- Two motor cables leave a robot's column here; this part holds their grommets and covers the openings behind.
- Datum: midpoint between the openings. These are 34 mm holes at 22 mm to left and right, in a flat steel wall.
- M4 threads in the wall: 42 mm to each side, 23 mm up and down.
- Strain-relief grommets, one on each opening's centre: they snap into a 22 mm hole in 3 mm sheet and grip cables of 11 and 8 mm.
- Load: a tug on a cable.
- Dusty hall, 100 a year.

The grommets settle the thickness: their grooves take 3 mm sheet, while the column's own wall is a plain opening behind. So this is a flat plate, laser cut from S235 and painted.

Two 22 mm holes stand 44 mm apart, in line with the wall's openings, which leaves 22 mm of metal between them. The larger openings give the grommets' tails free room behind the plate.

The outline is 100 × 62 mm with 2 mm corners. It covers the openings by 11 mm at the ends and 14 mm above and below, and puts 8 mm between each screw's centre and the edge. The four 4.5 mm holes let the plate settle on its M4 screws.

CAD program (OpenSCAD, mm):

```openscad
// Entry plate.

$fn = 96;

CLEAR_4 = 4.5;
ENTRY = [100, 62];
ENTRY_R = 2;
ENTRY_T = 3;
ENTRY_HOLE = 22;
ENTRY_PITCH = 44;
ENTRY_SCREWS = [84, 46];

eps = 0.01;

function corners(width, height, x = 0, y = 0) =
    [for (c = [[-1, -1], [1, -1], [1, 1], [-1, 1]])
        [x + c[0] * width / 2, y + c[1] * height / 2]];

module rounded_rectangle(size, r) {
    offset(r = r)
        square([size[0] - 2 * r, size[1] - 2 * r], center = true);
}

module plate() {
    difference() {
        linear_extrude(height = ENTRY_T)
            rounded_rectangle(ENTRY, ENTRY_R);

        for (x = [-ENTRY_PITCH / 2, ENTRY_PITCH / 2])
            translate([x, 0, -eps])
                cylinder(d = ENTRY_HOLE, h = ENTRY_T + 2 * eps);

        for (p = corners(ENTRY_SCREWS[0], ENTRY_SCREWS[1]))
            translate([p[0], p[1], -eps])
                cylinder(d = CLEAR_4, h = ENTRY_T + 2 * eps);
    }
}

plate();
```
